When a quad lands hard, something soft has to end its shock absorber's stroke. This piece sits round the damper rod, above the body. The datum is the flat steel face on top of the body.

- Rod: 9.98 mm, chromed, with a thin oil film. The piece should stay where it is pushed.
- Body: the flat face lies inside a rim of 24 mm bore and 1.3 mm height.
- A flat 24 mm washer on the rod stands 66 mm above the datum at full extension. At least 35 mm of travel must stay free.
- Load: about 1,550 N at 10 mm of squeeze. Metal meets metal at 20 mm.
- The surrounding spring has a 41 mm bore, which the squeezed piece must not touch.
- Open to sun, ozone, mud and spray. 200,000 a year.

Ozone and sun rule out nitrile, and the oil film rules out EPDM, so I mould it in chloroprene of 70 Shore A.

It is 24.5 mm long, which leaves 66 − 24.5 = 41.5 mm of free travel. The 9.4 mm bore is stretched 6 % on the rod, and that grip holds it in place.

The lower end is a 23 mm nose, 4 mm long, which enters the rim and lands on the flat face instead of the rim's edge. Above it a 21 mm waist gives first, at 1,550 / 268 mm² = 5.8 MPa, before the 28 mm upper part takes up the load.

Rubber keeps its volume, so at 10 mm of squeeze the 28 mm part swells to about 36 mm, inside the spring's 41 mm. Outer edges are rounded or chamfered against tearing. The stiffness is an estimate, to be confirmed on a press.

The part in FreeCAD (millimetres):

```python
"""Bump stop."""

import FreeCAD as App
import Part
from FreeCAD import Vector

BUMP_L = 24.5
BUMP_D = 28
BUMP_BORE = 9.4
BUMP_NOSE_D, BUMP_NOSE_L, BUMP_WAIST_D = 23, 4, 21


def corners(body, *points):
    """The circular edges at the given (radius, height) points."""
    return [
        e for e in body.Edges
        if isinstance(e.Curve, Part.Circle)
        and any(abs(e.Curve.Radius - x) < 1e-3 and abs(e.Curve.Center.z - z) < 1e-3 for x, z in points)
    ]


bore, nose, waist, r = BUMP_BORE / 2, BUMP_NOSE_D / 2, BUMP_WAIST_D / 2, BUMP_D / 2
points = [(bore, 0), (nose, 0), (nose, BUMP_NOSE_L), (waist, BUMP_NOSE_L), (waist, 2 * BUMP_NOSE_L),
          (r, 2.5 * BUMP_NOSE_L), (r, BUMP_L), (bore, BUMP_L), (bore, 0)]
profile = Part.Face(Part.makePolygon([Vector(x, 0, z) for x, z in points]))
stop = profile.revolve(Vector(0, 0, 0), Vector(0, 0, 1), 360)
stop = stop.makeFillet(1.5, corners(stop, (nose, 0), (r, 2.5 * BUMP_NOSE_L)))
stop = stop.makeChamfer(1, corners(stop, (r, BUMP_L), (bore, 0)))
stop = stop.makeFillet(0.8, corners(stop, (nose, BUMP_NOSE_L)))

result = stop
Part.show(result)
```
